Three of these in each of two wheel hubs carry the drive from a steel sun of 18 teeth to a steel ring of 72 teeth, so ten robots a year need 60. The gearing is module 1.25 with a 20 degree pressure angle, and the gear's fixed pin stands 28.125 mm from the sun's axis. Both neighbours have teeth 14 mm wide. The gear turns on two 688 bearings (8 x 16 x 5 mm), with a 3 mm spacer between their inner rings; the first starts level with the inner end of the teeth. The ring passes 27 N m at peak, only when the cart crawls over a sill, and 8 N m otherwise, in both directions. The gear turns at up to 190 rpm, in a closed case at 0 to 40 °C outside.

A centre distance of 28.125 mm with an 18-tooth sun leaves 27 teeth. At 27 N m each of three planets passes 27 / 0.045 / 3 = 200 N. On a tooth 14 mm wide that is about 33 MPa in bending, and 10 MPa at 8 N m. Acetal bears the first for short spells and the second in steady running, and it runs quietly against steel. Sixty a year do not repay a mould, so the blanks are turned from bar and the teeth hobbed, 0.1 mm thin for backlash.

The bearings are pressed into seats of 15.92 mm, 0.08 mm under their size. Acetal grows faster than steel, and warmth eases that grip. A 3 mm rib with a 14 mm bore therefore stands between the two outer rings and keeps the gear from creeping along them. The second bearing ends 1 mm inside the gear's face. About 7 mm of plastic remains between the seat and the tooth roots.

The part in build123d (millimetres):

```python
"""Planet gear. z runs along its own axis, outward from the cart; the inner end of the teeth is at z = -31."""

from math import acos, cos, degrees, pi, radians, sin, tan
from build123d import *

UP, DOWN, RIGHT, LEFT, REAR, FRONT = (Vector(v) for v in ((0, 0, 1), (0, 0, -1), (1, 0, 0), (-1, 0, 0), (0, 1, 0), (0, -1, 0)))
SIDES = (-1, 1)
BEARINGS = {"608": (8, 22, 7), "688": (8, 16, 5), "6004": (20, 42, 12), "6803": (17, 26, 5)}  # ISO 15: bore, outside, width
MODULE = 1.25
PLANET_TEETH = 27
BACKLASH = 0.1
GEARS = (-31, -17)
GEAR_W = GEARS[1] - GEARS[0]
PIN_SPACER = (10, 3)
PLANET_BEARINGS = (GEARS[0], GEARS[0] + BEARINGS["688"][2] + PIN_SPACER[1])


def polar(r, angle, *z):
    return (r * cos(radians(angle)), r * sin(radians(angle)), *z)


def outline(corners, plane=Plane.XY):
    """A polygon; a third number at a corner rounds it (positive) or chamfers it (negative)."""
    with BuildSketch(plane) as sketch:
        Polygon(*[c[:2] for c in corners], align=None)
        for x, y, edge in (c for c in corners if len(c) == 3):
            corner = sketch.vertices().sort_by_distance((x, y, 0))[0]
            fillet(corner, edge) if edge > 0 else chamfer(corner, -edge)
    return sketch.sketch


def turn(section, mode=Mode.ADD):
    """Revolves a half section of (radius, z) corners about z."""
    revolve(outline(section, Plane.XZ), Axis.Z, mode=mode)


def tooth_flank(teeth, inner, outer, play, steps):
    """Radius and half angle (degrees) along the 20 degree involute flank of a tooth that is thinner by play."""
    pitch_r, pressure = MODULE * teeth / 2, radians(20)
    base = pitch_r * cos(pressure)
    involute = lambda angle: tan(angle) - angle
    start = max(inner, base)
    radii = [start + (outer - start) * k / steps for k in range(steps + 1)]
    return [(r, degrees(pi / 2 / teeth - play / 2 / pitch_r + involute(pressure) - involute(acos(base / r)))) for r in radii]


def gear_outline(teeth, addendum=1, dedendum=1.25, play=BACKLASH):
    root, tip = MODULE * (teeth / 2 - dedendum), MODULE * (teeth / 2 + addendum)
    flank, step = tooth_flank(teeth, root, tip, play, 2), 360 / teeth
    with BuildSketch() as gear:
        with BuildLine():
            for middle in (k * step for k in range(teeth)):
                for side in SIDES:
                    ThreePointArc(*[polar(r, middle + side * half) for r, half in flank])
                    if flank[0][0] > root:
                        Line(polar(root, middle + side * flank[0][1]), polar(flank[0][0], middle + side * flank[0][1]))
                ThreePointArc(*[polar(tip, middle + k * flank[-1][1]) for k in (-1, 0, 1)])
                ThreePointArc(polar(root, middle + flank[0][1]), polar(root, middle + step / 2), polar(root, middle + step - flank[0][1]))
        make_face()
    return gear.sketch


PLANET_RIB = (PLANET_BEARINGS[0] + BEARINGS["688"][2], PLANET_BEARINGS[1])
PLANET_SEAT, PLANET_TIP_D = BEARINGS["688"][1] - 0.08, MODULE * (PLANET_TEETH + 2)
PLANET_SECTION = [
    (PLANET_SEAT / 2, GEARS[0], -0.5), (PLANET_TIP_D / 2, GEARS[0]), (PLANET_TIP_D / 2, GEARS[1]), (PLANET_SEAT / 2, GEARS[1], -0.5),
    (PLANET_SEAT / 2, PLANET_RIB[1]), (7, PLANET_RIB[1]), (7, PLANET_RIB[0]), (PLANET_SEAT / 2, PLANET_RIB[0])]

with BuildPart() as gear:
    extrude(gear_outline(PLANET_TEETH).moved(Pos(0, 0, GEARS[0])), GEAR_W, dir=UP)
    mouth = lambda z, inward: [(0, z), (PLANET_SEAT / 2 + 0.5, z), (PLANET_SEAT / 2, z + 0.5 * inward)]
    turn(mouth(GEARS[1], -1) + PLANET_SECTION[4:] + mouth(GEARS[0], 1)[::-1], Mode.SUBTRACT)

result = gear.part
```
